The face of a delivery robot is a smoked plastic pane, 3 mm thick and bowed sideways to a 1,100 mm radius, and a fisheye camera must look out through an opening in it, 32 x 27 mm with 8 mm corners. This piece holds the camera in that opening and closes the gap, on 100 robots a year. The camera body is 22 mm square with 4 mm corners; its front face belongs 3.5 mm behind the pane's outer surface, and from there its lens, 14 mm in diameter, stands 7 mm forward. It sees 190 degrees, so nothing close by may rise into its view. The load is only the 25 g camera on a shaking robot, but rain runs down the pane.

With a 190 degree view the lens has to stand proud of everything round it. Its tip is 3.5 mm in front of the pane, and the bezel stops at 1.5 mm. At the boss's edge, 16 mm from the axis, the view dips by 16 tan 5 = 1.4 mm; there are 2 mm to spend. The pane itself is not cleared: straight down, the view meets it 3.5 / tan 5 = 40 mm below the lens, and it runs on to 191 mm. So about the lowest 4 degrees of the picture show the robot's own face. At the sides the pane bows away, yet 88 mm out it lies 7.0 mm behind the lens's tip, where the view dips 7.7, so a sliver of up to 0.4 degrees shows there too. Clearing the pane would take a lens 191 tan 5 = 17 mm proud, which the camera's given place rules out, and no shape of bezel cures that. So this need is missed, and the choice is the lead engineer's: keep the camera's place and give up these strips, or bring the camera about 16 mm forward in a deeper bezel. That would also clear the nose, which runs on flush below the pane to 213 mm and takes a lens 213 tan 5 = 19 mm proud. In the place given, the strips must be masked in the picture before the robot steers by it.

The boss fills the opening with 0.2 mm of play all round, and its front edge is rounded by 1.5 mm. Behind the pane a rim laps the opening by 2 mm, with its front curved to the pane's inner surface, so glue can seal it against rain and the bezel can't be pushed out forward.

From the back, a 22.4 mm square pocket 3 mm deep centres the camera and keeps its picture level. The lens passes through a 14.4 mm hole. The pocket is open behind, so the camera is glued in: an unbroken bead of sealing glue between its front face and the pocket's floor holds it, and stops the rain that enters the 0.2 mm gap round the lens. A small curved piece needed 100 times suits sintered PA12, left unpainted.

The part in CadQuery (millimetres):

```python
"""Camera bezel, drawn in its place on the robot: the front looks to -y, z is up, the pane's outer surface lies at y = -450 on the middle line, and the camera's axis at x = 0, z = 473."""

import cadquery as cq

NOSE_Y = -450
WALL = 3
BOW_R = 1100
FACE_H = 214
FACE_Z = 389
FACE_CAMERA_Z = 473
CAMERA_BOSS, CAMERA_BOSS_R, CAMERA_BOSS_PROUD, BEZEL_LAP = (32, 27), 8, 1.5, 2
FACE_CAMERA_Y = -446.5
CAMERA_BODY = 22
CAMERA_R = 4
LENS_D = 14
NEST_PLAY = 0.2


def prism(width, height, radius, start, end):
    """A block with rounded corners about the camera's axis, from y = start to y = end."""
    return (
        cq.Workplane("XZ", origin=(0, start, FACE_CAMERA_Z))
        .rect(width, height)
        .extrude(start - end)
        .edges("|Y")
        .fillet(radius)
    )


def camera_boss(margin, start, end):
    width, height = (size + 2 * margin for size in CAMERA_BOSS)
    return prism(width, height, CAMERA_BOSS_R + margin, start, end)


def bow(inset):
    """The face's bow, inset from the outside."""
    return (
        cq.Workplane("XY", origin=(0, NOSE_Y + BOW_R, FACE_Z))
        .circle(BOW_R - inset)
        .extrude(FACE_H, both=True)
    )


back = FACE_CAMERA_Y + WALL
nest = CAMERA_BODY + 2 * NEST_PLAY

boss = camera_boss(-0.2, back, NOSE_Y - CAMERA_BOSS_PROUD).faces("<Y").edges().fillet(CAMERA_BOSS_PROUD)
lens_hole = (
    cq.Workplane("XZ", origin=(0, FACE_CAMERA_Y, FACE_CAMERA_Z))
    .circle((LENS_D + 0.4) / 2)
    .extrude(10, both=True)
)

result = (
    camera_boss(BEZEL_LAP, back, NOSE_Y)
    .intersect(bow(WALL))
    .union(boss)
    .cut(prism(nest, nest, CAMERA_R, back, FACE_CAMERA_Y))
    .cut(lens_hole)
)
```
